- Job: holds 96 microtubes upright on a bench, 8 by 12; turned over, it holds 96 of a larger size.
- Small tube: 30 mm long, barrel 7.9 mm, rim 10 mm; the rim must stand at least 5 mm above the deck.
- Large tubes: 39 to 40.6 mm long, barrel 10.8 mm, rim 13 mm; some taper to a narrow tip, others are nearly straight.
- Tubes go in and out under their own weight. Drips stay inside.
- Room: 125 x 240 x 30 mm, grips included. It lies flat on either face and is lifted by its ends, 5 N when full.
- Load: 50 N down on any one tube.
- Environment: -80 to 121 °C, steam, ethanol, bleach; must drain.
- Tooling: straight pull, no slides, no hand trimming, no solid section over 7 mm.
- Quantity: 50,000 a year.

Two full-depth sets of wells do not fit back to back in 30 mm, so the grids are offset by half a pitch and share a 25 mm block. A pitch of 13.2 mm clears the 13 mm rims; 16 mm the other way leaves 0.93 mm webs between bores.

The part is injection moulded in polypropylene, which stands steam and bleach. Small bores are 8.1 mm and 22 deep, so rims stand 8 mm proud. Large bores are 11.2 mm and 23.5 deep, with a conical seat that centres narrow tips. Draft in the bores is 0.5 degrees; 1 degree would jam the straight tubes.

Flutes 3.5 mm wide, open to the outer large wells, core out the thick border and drain with them. The end ledges lie on the parting line, so they need no slides. The gate sits in a dimple, its mark meant to end 0.3 mm below the deck, so that nothing needs trimming. The well floor behind it is only 1.2 mm thick and needs a 50 N test.

The part in CadQuery (millimetres):

```python
"""Rack."""

from math import radians, tan
import cadquery as cq

WIDTH, LENGTH, HEIGHT = 113, 199, 25
CORNER_R, EDGE_R = 5, 0.5
PARTING, DRAFT = 10.5, 1  # the walls lean in both ways from the parting line
SEAM = 0.1  # step at the parting line, on the long sides
LEDGE_W, LEDGE_REACH, LEDGE_T = 112, 7.5, 3
LEDGE_Z = PARTING - 1  # the parting line runs round the ledges' rims, off the edges that fingers bear on
ROOT_R = 0.8  # above and below at the ledges' roots, since the rack is carried either way up
GATE_RING_D, GATE_D, GATE_SINK = 10, 5, 0.5
STUB_SINK = 0.3  # the hot tip's vestige ends this far under the deck
COLUMNS, ROWS = 8, 12
PITCH_X, PITCH_Y = 13.2, 16
SMALL_D = 8.1  # standard tube 0.5 hole
LARGE_D = 11.2  # standard tube 1.5 hole and tube 2 hole
SMALL_DEPTH, FLOOR_R = 22, 1  # a 0.5 ml tube's rim stands 8 proud for the fingers
LARGE_DEPTH, SEAT_D, SEAT_SLOPE = 23.5, 2, 35  # a conical seat centres the tip and keeps the tube upright
WELL_DRAFT = 0.5
LEAD_IN = 0.5  # at 45 degrees
FLUTE_W, FLUTE_DEPTH, FLUTE_R = 3.5, 21, 0.8
LONG_FLUTE, SHORT_FLUTE = 11, 7.5  # reach from the well's axis
MARK_SINK, MARK_INSET, ARROW_R = 0.3, 4.5, 2
TICK_W, TICK_L, TICK_EVERY = 1, 4, 4


def small_well(column, row):
    """Axis of a small well, counted from 1 at the back left. The two grids together are centred."""
    return (column - COLUMNS / 2 - 0.25) * PITCH_X, (ROWS / 2 + 0.25 - row) * PITCH_Y


def large_well(column, row):
    return small_well(column - 0.5, row - 0.5)


PLACES = [(column, row) for row in range(1, ROWS + 1) for column in range(1, COLUMNS + 1)]
GATE_AT = large_well(5, 7)  # the gate lies on the floor of the large well nearest the middle


def bore(diameter, depth, seat=False):
    """The room of a drafted well with a lead-in and a flat floor or a conical seat; its mouth is on z = 0."""
    r = diameter / 2
    rise = (r - SEAT_D / 2) * tan(radians(SEAT_SLOPE)) if seat else 0
    foot = (r - (depth - rise - LEAD_IN) * tan(radians(WELL_DRAFT)), rise - depth)
    floor = [(SEAT_D / 2, -depth), foot] if seat else [foot]
    room = (
        cq.Workplane("XZ")
        .polyline([(0, 0), (0, -depth), *floor, (r, -LEAD_IN), (r + LEAD_IN, 0)])
        .close()
        .revolve(360, (0, 0, 0), (0, 1, 0))
    )
    return room if seat else room.edges("<Z").fillet(FLOOR_R)


def flute(reach):
    """The room of a drafted flute that runs from a large well's axis along +x; its mouth is on z = 0."""
    return (
        cq.Workplane("XY")
        .center(reach / 2, 0)
        .slot2D(reach, FLUTE_W)
        .extrude(FLUTE_DEPTH, taper=WELL_DRAFT)
        .edges(">Z")
        .fillet(FLUTE_R)
    )


def slab(width, length, bottom, top, seam=0):
    """A round-cornered slab with rounded edges, drafted up and down from the parting line."""

    def half(level, step):
        outline = cq.Sketch().rect(width, length).vertices().fillet(CORNER_R).reset()
        if step:
            outline = outline.rect(width - 2 * step, length, mode="i")
        return (
            cq.Workplane("XY", origin=(0, 0, PARTING))
            .placeSketch(outline)
            .extrude(level - PARTING, taper=DRAFT)
        )

    return half(bottom, 0).union(half(top, seam)).edges("<Z or >Z").fillet(EDGE_R)


def position_marks():
    """An arrow at well A1, and a tick after every fourth row and column, as they lie on the small-well deck."""
    left, back = MARK_INSET - WIDTH / 2, LENGTH / 2 - MARK_INSET
    arrow = (
        cq.Workplane("XY", origin=(left + ARROW_R, back - ARROW_R, 0))
        .transformed(rotate=(0, 0, -45))
        .polygon(3, 2 * ARROW_R)
        .extrude(MARK_SINK)
    )
    row_ticks = (
        cq.Workplane("XY")
        .pushPoints([(left, small_well(1, row + 0.5)[1]) for row in range(TICK_EVERY, ROWS, TICK_EVERY)])
        .rect(TICK_L, TICK_W)
        .extrude(MARK_SINK)
    )
    column_tick = (
        cq.Workplane("XY")
        .pushPoints([(small_well(TICK_EVERY + 0.5, 1)[0], back)])
        .rect(TICK_W, TICK_L)
        .extrude(MARK_SINK)
    )
    return arrow.union(row_ticks).union(column_tick)


def copies(tool, points):
    """The tool, repeated at each of the points."""
    shape = tool.val()
    return cq.Workplane("XY").pushPoints(points).eachpoint(lambda loc: shape.moved(loc))


def from_below(tool):
    return tool.rotate((0, 0, 0), (1, 0, 0), 180)


def to_front(tool):
    return tool.rotate((0, 0, 0), (0, 0, 1), -90)


# Block, and the grip ledges: one slab that stands out at both ends
rack = slab(WIDTH, LENGTH, 0, HEIGHT, SEAM).union(
    slab(LEDGE_W, LENGTH + 2 * LEDGE_REACH, LEDGE_Z, LEDGE_Z + LEDGE_T)
)
roots = cq.selectors.BoxSelector(
    (-WIDTH / 2, -LENGTH / 2, LEDGE_Z - 1), (WIDTH / 2, LENGTH / 2, LEDGE_Z + LEDGE_T + 1)
)
rack = rack.edges("|X").edges(roots).fillet(ROOT_R)

# Small wells from above, large wells from below
rack = rack.cut(
    copies(bore(SMALL_D, SMALL_DEPTH).translate((0, 0, HEIGHT)), [small_well(*place) for place in PLACES])
)
rack = rack.cut(
    copies(from_below(bore(LARGE_D, LARGE_DEPTH, seat=True)), [large_well(*place) for place in PLACES])
)

# Flutes in the front row, the right column and the left column of large wells
rack = rack.cut(
    copies(to_front(flute(LONG_FLUTE)), [large_well(column, ROWS) for column in range(1, COLUMNS + 1)])
)
rack = rack.cut(copies(flute(LONG_FLUTE), [large_well(COLUMNS, row) for row in range(1, ROWS + 1)]))
rack = rack.cut(copies(to_front(flute(SHORT_FLUTE)), [large_well(1, row) for row in range(1, ROWS)]))

# Position marks; the lower deck's wide borders lie opposite the upper deck's
marks = position_marks()
rack = rack.cut(marks.translate((0, 0, HEIGHT - MARK_SINK)))
rack = rack.cut(marks.rotate((0, 0, 0), (0, 0, 1), 180))

# Gate dimple, with the vestige below the deck, so that the rack lies flat on this face too
rack = rack.cut(
    cq.Workplane("XY", origin=(*GATE_AT, HEIGHT)).circle(GATE_RING_D / 2).extrude(-GATE_SINK)
)
rack = rack.union(
    cq.Workplane("XY", origin=(*GATE_AT, HEIGHT - GATE_SINK))
    .circle(GATE_D / 2)
    .extrude(GATE_SINK - STUB_SINK)
)

result = rack
```
